Four electromagnet poles, 90° apart, keep a pump's 22 mm shaft centred, and each needs one of these; that makes 2,400 a year. A pole is 8 mm wide and 10 mm high with parallel sides and an epoxy coat. It reaches from 11.3 mm from the axis out to a yoke of 51 mm bore, and is open only at its inner end. The coil has to stay at least 14 mm from the axis, to keep clear of the shaft. Counted from the pole's mid-height there is 10 mm of room below and 10.5 mm above.

At a steady 0.8 A the pole should pull 10 N across its 0.3 mm gap. The poles are biased north and south in turn, so the flux returns through the neighbours, and each coil has only its own gap to drive. The pump runs for years without a stop in dry nitrogen, with little flow to cool the coil, so keep the heat to about a watt.

Ten newtons on an 80 mm² pole take √(2 x 1.257e-6 x 10 / 80e-6) = 0.56 T. Across 0.3 mm that is 134 ampere-turns, or about 170 turns at 0.8 A.

The pole is open at its inner end, so the coil is wound on a former, impregnated with resin to hold its shape, and slid on from the bore. Its eye is 8.6 x 10.6 mm: 0.6 mm larger than the bare pole, to pass the coating.

It is 9.5 mm long. Starting 14 mm from the axis it ends at 23.5 mm, and at its edges, 8 mm off centre, the yoke begins at √(25.5² - 8²) = 24.2 mm. The winding is 3.7 mm thick, which makes the coil 16 mm wide and 18 mm high, within the 20.5 mm of room.

That section, 3.7 x 9.5 = 35 mm², filled to 60%, gives each turn 0.12 mm² of copper. With 50 mm a turn the coil has about 1.2 ohm and makes 0.8 W.

CAD program (CadQuery, mm):

```python
"""Radial coil. Its eye clears the coated pole, and is bonded to the pole's underside.

Z runs outward along the pole from the coil's inner end, 14 mm from the shaft's axis.
Y is up, and y = 0 lies 0.3 mm above the pole's mid-height.
"""

import cadquery as cq

RADIAL_H = 10
POLE_W = 8
COIL_L = 9.5
COIL_BUILD = 4
COIL_PLAY = 0.3

coil = (
    cq.Workplane("XY")
    .box(
        POLE_W + 2 * COIL_BUILD,
        RADIAL_H + 2 * COIL_BUILD,
        COIL_L,
        centered=(True, True, False),
    )
    .edges("|Z")
    .fillet(COIL_BUILD)
    .faces(">Z")
    .workplane(origin=(0, 0, COIL_L))
    .rect(POLE_W + 2 * COIL_PLAY, RADIAL_H + 2 * COIL_PLAY)
    .cutThruAll()
)

result = coil
```
